- Cools a vacuum pump that runs for weeks: it draws air in from the motor's side and blows it outward, to ducts along the pump's sides.
- Annual need: 3,000.
- Datum, in mm: z 0 at a shoulder on the pump shaft, z toward the motor.
- Shaft: 19 diameter, 1,440 rpm, with a 6 mm wide parallel key from z 3 to 35, whose top is 12 from the axis.
- A coupling hub, 52 diameter, sits on the same shaft from z 15 on and is fixed there.
- A fixed sheet with a 76 eye round the axis stands at z 26. Air comes through the eye, round the coupling.
- Room: 57 radius about the axis, from z 0 to 26.
- The fan must not work loose or rattle on the shaft.
- Room air of 15 to 40 °C, beside a pump body of up to 65 °C.

Air enters along the shaft and must leave sideways, so this is a radial fan: a 110 mm disc with twelve straight blades facing the motor. I mould it in glass-filled nylon, since disc, blades and hub then come from the tool in one piece. All walls taper for release; the blades thin from 2.2 mm to about 1.6 mm.

The blades begin about 30 mm from the axis, 4 mm clear of the coupling hub, and reach to z 24, which leaves 2 mm to the sheet. The disc clears the room's wall by 2 mm.

The fan's hub is 15 mm long, so shoulder and coupling hold it between them without a screw. The bore is moulded small and reamed to 18.92 mm, because a tapered bore would grip at one end only. Pressed on the 19 mm shaft, it stretches by 0.08 / 18.92 = 0.4%, which this nylon bears. A thicker rib on the hub makes room for the keyway.

The model, in build123d:

```python
"""Fan. Reamed and pressed on the shaft, between the shoulder and the coupling hub; it blows outward, to the ducts along the pump's sides."""

from build123d import *

Z = Vector(0, 0, 1)
CENTRE = [(0, 0)]
HOUSING_L = 111
ADAPTOR_L = 20
PLAY = 0.05
FRONT_T = 20
SHAFT_D = 19
FRONT_JOURNAL_L = 24
SEAL_TRACK_L = 26
MOTOR_SHAFT_L = 40
KEY_W = 6
KEY_SEAT = 6
HUB_D = 52
HUB_L = 30
JAW_GAP = 16
FAN_D, FAN_BLADES, FAN_H, FAN_BORE = 110, 12, 24, SHAFT_D - 0.08
MOTOR_Y = HOUSING_L + ADAPTOR_L
SHAFT_END_Y = MOTOR_Y - MOTOR_SHAFT_L - JAW_GAP
Y_HV = -FRONT_T
Y_FAN = Y_HV + FRONT_JOURNAL_L + SEAL_TRACK_L


def at(points, z):
    return [(x, y, z) for x, y in points]


def disc(x, y, d):
    return Face(Wire.make_circle(d / 2, Plane((x, y, 0))))


def track(path, width):
    """What a round cutter sweeps along a path."""
    with BuildSketch() as sketch:
        for a, b in zip(path, path[1:]):
            SlotCenterPoint((Vector(a) + Vector(b)) / 2, b, width)
    return sketch.face()


def drafted(face, z0, z1, angle=0):
    """The face, set at z0 and drawn to z1, narrowing by the angle."""
    way = Z * abs(z1 - z0)
    solid = Solid.extrude_taper(face, way, angle) if angle else Solid.extrude(face, way)
    return Pos(Z=z0) * (solid if z1 > z0 else solid.mirror(Plane.XY))


def cut(*solids):
    add(list(solids), mode=Mode.SUBTRACT)


def holes(mouths, out, d, depth):
    cut(*[Solid.make_cylinder(d / 2, depth, Plane(mouth, z_dir=-out)) for mouth in mouths])


def keyed_bore(d, play=0):
    with BuildSketch() as bore:
        Circle(d / 2)
        RectangleRounded(KEY_W + PLAY + play, KEY_SEAT + KEY_W + 0.3 + play, 0.25, align=(Align.CENTER, Align.MIN))
    return bore.face()


def fan_moulding():
    with BuildPart() as fan:
        add(drafted(disc(0, 0, FAN_D), 0, 2.5, 1))
        add(drafted(disc(0, 0, SHAFT_D + 7), 0, SHAFT_END_Y - HUB_L - Y_FAN, 1))
        add(drafted(track([(0, 0), (0, 9)], KEY_W + 7), 0, SHAFT_END_Y - HUB_L - Y_FAN, 1))
        with PolarLocations(0, FAN_BLADES):
            add(drafted(track([(HUB_D / 2 + 5, 0), (FAN_D / 2 - 2, 0)], 2.2), 1, FAN_H, 0.8))
        cut(drafted(keyed_bore(SHAFT_D - 0.3, 0.45), FAN_H, 0, 0.6))
    return fan.part


with BuildPart() as fan:
    add(fan_moulding())
    holes(at(CENTRE, 0), -Z, FAN_BORE, FAN_H)

result = fan.part
```
